This ring holds the window of a motorcycle rev counter and is the part the rider sees most. It must clamp the glass against the case and keep rain out for life. The instrument is not meant to be opened again.

Take the front face of the case's flange as datum. The flange is 88.6 mm across and 0.8 thick, lying behind the datum. In front of it are a gasket squeezed to 1.2 mm, a glass of 87 x 3, and a second gasket, also squeezed to 1.2, 86 mm outside and 80 inside. Allow 800 N of push from the gaskets.

The scale needs a clear view 68 mm across. The rim may be 100 mm at most. Build rate is 40,000 a year, and cost matters.

Screws would need lugs outside the 87 mm glass and add pieces, so I let the ring's own edge do the clamping. It is a drawn cup in 0.5 mm C260 brass, ductile enough to be rolled after chroming. The skirt stays straight until the stack is in place; then its edge is rolled behind the flange.

Rolled, the ring is 7.2 mm high: 6.2 of stack and flange plus two thicknesses. Its 89.5 mm bore clears the flange by 0.45 a side, and the lip comes in to 87, lapping the flange by 0.8. The push is 800 / (π x 88) = 2.9 N per mm of rim. At a lever of about 1.1 mm that bends the 0.5 mm sheet to some 77 MPa, which the worked brass carries.

The window is 79 mm, just inside the gasket's bore, so the rubber's edge stays hidden. The front corner has a 3 mm radius, and the outside comes to 90.5.

CAD program (CadQuery, mm):

```python
"""Bezel, with its lip rolled.

Z = 0 is the ring's front face and z rises toward the back.
The brief's datum, the front face of the case's flange, is at CASE_Z = 5.9.
"""

import cadquery as cq

BEZEL_D, BEZEL_LIP_D, BEZEL_LIP_R, BEZEL_NOSE_R = 90.5, 87, 1, 3
CASE_T = 0.8
BEZEL_T = 0.5
WINDOW_D = 79
GLASS_T = 3
GASKET_T = 1.5
GASKET_SQUEEZE = 0.3
GLASS_Z = BEZEL_T + GASKET_T - GASKET_SQUEEZE
CASE_Z = GLASS_Z + GLASS_T + GASKET_T - GASKET_SQUEEZE
BEZEL_H = CASE_Z + CASE_T + BEZEL_T

bezel_r = BEZEL_D / 2

result = (
    cq.Workplane("XZ")
    # outer skin, from the lip down to the window
    .moveTo(BEZEL_LIP_D / 2, BEZEL_H)
    .lineTo(bezel_r - BEZEL_LIP_R, BEZEL_H)
    .tangentArcPoint((bezel_r, BEZEL_H - BEZEL_LIP_R), relative=False)
    .lineTo(bezel_r, BEZEL_NOSE_R)
    .tangentArcPoint((bezel_r - BEZEL_NOSE_R, 0), relative=False)
    .lineTo(WINDOW_D / 2, 0)
    # inner skin, back up to the lip
    .lineTo(WINDOW_D / 2, BEZEL_T)
    .lineTo(bezel_r - BEZEL_NOSE_R, BEZEL_T)
    .tangentArcPoint((bezel_r - BEZEL_T, BEZEL_NOSE_R), relative=False)
    .lineTo(bezel_r - BEZEL_T, BEZEL_H - BEZEL_LIP_R)
    .tangentArcPoint((bezel_r - BEZEL_LIP_R, BEZEL_H - BEZEL_T), relative=False)
    .lineTo(BEZEL_LIP_D / 2, BEZEL_H - BEZEL_T)
    .close()
    .revolve(360, (0, 0, 0), (0, 1, 0))
)
```
